One cross shaft raises a liner tray by two chains, which must keep it level. Measure from the frame's near outer face; the far one is at 1390 mm.

Ball bearings of 20 mm bore and 7 mm width sit 7 to 14 mm outside each face. A third bearing, also of 20 mm bore, sits at about 645 mm. Three sprockets with 20 mm bores, 6 mm keyways and 28 mm hubs start at 225.6, 675.6 and 1075.6 mm. Their teeth run at 250, 700 and 1100 mm on a pitch radius of 32.5 mm. Each keyway is in line with a tooth gap. The middle one is driven, the outer two lift.

The rated lift is 550 N in all. Speeds are low, with frequent starts. Sprockets and bearings slide on from the ends. Our lathe takes work up to 500 mm long. 20 a year.

All the bores are 20 mm, so plain ground shafting of that size fits bearings and sprockets with no turning. At 1420 mm it is also too long for our lathe. It is cut from hardened shaft steel with an abrasive wheel, as its skin is too hard for a saw, and ends 15 mm outside each frame face, just past the bearings.

Each lifting chain pulls with 275 N. The longer span, from the middle to the far bearing, is the worse one: taken as a simple beam, and with the driving chain's pull of 550 N, it sees about 57 N m, or some 90 MPa at the keyseat.

The three keyseats are closed pockets, 20 by 6 mm and 3.5 mm deep, so the keys cannot wander. They are milled with carbide cutters in V-blocks, all in one line, which puts the teeth of both lifting sprockets in the same position and starts the tray level. The drive is near the middle, so both halves twist almost equally.

The ends have 0.5 mm chamfers to lead the bearings on.

The model, in CadQuery:

```python
"""Lift shaft."""

import cadquery as cq

LEAD_IN = 0.5
FRAME_W = 1390
SPROCKET_L = 28
SPROCKET_T = 7.2
SPROCKET_PLANE = SPROCKET_L - SPROCKET_T / 2
SEAT_D = 20
KEY_W, KEY_L, KEY_DEPTH, KEY_AT = 6, 20, 3.5, 15  # DIN 6885
LIFT_X = 675
LIFT_CHAIN_X = 425
LIFT_PLATE = (50, 15)
LIFT_SPROCKETS_X = [x - SPROCKET_PLANE for x in (LIFT_X - LIFT_CHAIN_X, LIFT_X + LIFT_CHAIN_X, 700)]


def keyseats(starts):
    """Closed seats for the keys of wheels that start at these places on a shaft of SEAT_D."""
    return (
        cq.Workplane("XY", origin=(0, 0, SEAT_D / 2 - KEY_DEPTH))
        .pushPoints([(s + KEY_AT, 0) for s in starts])
        .slot2D(KEY_L, KEY_W)
        .extrude(KEY_W)
    )


shaft = (
    cq.Workplane("YZ", origin=(-LIFT_PLATE[1], 0, 0))
    .circle(SEAT_D / 2)
    .extrude(FRAME_W + 2 * LIFT_PLATE[1])
    .edges("%CIRCLE")
    .chamfer(LEAD_IN)
    .cut(keyseats(LIFT_SPROCKETS_X))
)

result = shaft
```
